Where a robot figure's neck meets its shoulders, a visible ring fills the 35 mm between the shoulder shell, round and 108 mm across there, and the head's underside, 96 mm across. The shell has a 42 mm hole in the middle of a 5 mm thick top and three M4 inserts on a 66 mm circle; on top the ring must seat the 80 mm wide, 3 mm thick flange of a metal neck tube, held by the same three screws, whose 4 mm high heads must stay below the head. A push of 56 N, 218 mm above the shoulder, passes through it, and three are needed a year.

The ring is seen and also carries the head, so I leave it solid between bore and skin, and sinter it in PA12. One print gives the curved outside, the seats and the holes, and paint finishes it.

The outside sweeps from 108 mm at the shoulder to 96 mm at the top, so both joints run flush. On top, a recess of 80.6 mm diameter and 8 mm depth takes the flange. Flange and screw heads add up to 7 mm, which leaves 1 mm under the head.

Below, a lip of 41.4 mm diameter and 4 mm length enters the shell's hole with 0.3 mm of play all round, and brings the ring roughly into place. The three 4.5 mm holes leave the M4 screws only 0.25 mm all round, so the screws limit how far the ring can stray, but don't centre it: it is lined up with the shell by hand before they are tightened.

The push gives 56 N x 0.218 m = 12.2 N m. If the ring tips on its lower edge, a single screw on the far side is 87 mm away and takes about 140 N. The plastic between flange and shell is only squeezed, which it bears well.

The part in build123d (millimetres):

```python
"""Collar."""

import math
from build123d import *

COLLAR_Z = 1282
NECK_Z = 1317
WALL = 3
COLLAR_PROFILE = [(54, 0), (50, 8), (48.5, 20), (48, 35)]  # radius, height
FLANGE_T = 4
PLAY = 0.3
SPIGOT_FLANGE = (80, 3)
SPIGOT_PCD = 66
SPIGOT_SINK = 8
NECK_BORE = 42
CLEARANCE = {2.5: 2.9, 3: 3.4, 4: 4.5, 5: 5.5, 6: 6.6, 8: 9}
LEAD_IN = 0.5


def polar(radius, degrees):
    return radius * math.cos(math.radians(degrees)), radius * math.sin(math.radians(degrees))


def ring_of(diameter, count, start=0):
    return [polar(diameter / 2, start + 360 * k / count) for k in range(count)]


height = NECK_Z - COLLAR_Z
bore, lip = NECK_BORE / 2 - PLAY - WALL, NECK_BORE / 2 - PLAY
recess = SPIGOT_FLANGE[0] / 2 + PLAY
with BuildPart() as collar:
    with BuildSketch(Plane.XZ):
        with BuildLine():
            Spline(COLLAR_PROFILE)
            Polyline(COLLAR_PROFILE[-1], (recess, height), (recess, height - SPIGOT_SINK), (bore, height - SPIGOT_SINK), (bore, -FLANGE_T), (lip - LEAD_IN, -FLANGE_T),
                     (lip, LEAD_IN - FLANGE_T), (lip, 0), COLLAR_PROFILE[0])
        make_face()
    revolve()
    with Locations(ring_of(SPIGOT_PCD, 3, 60)):
        Hole(CLEARANCE[4] / 2)

result = collar.part
```
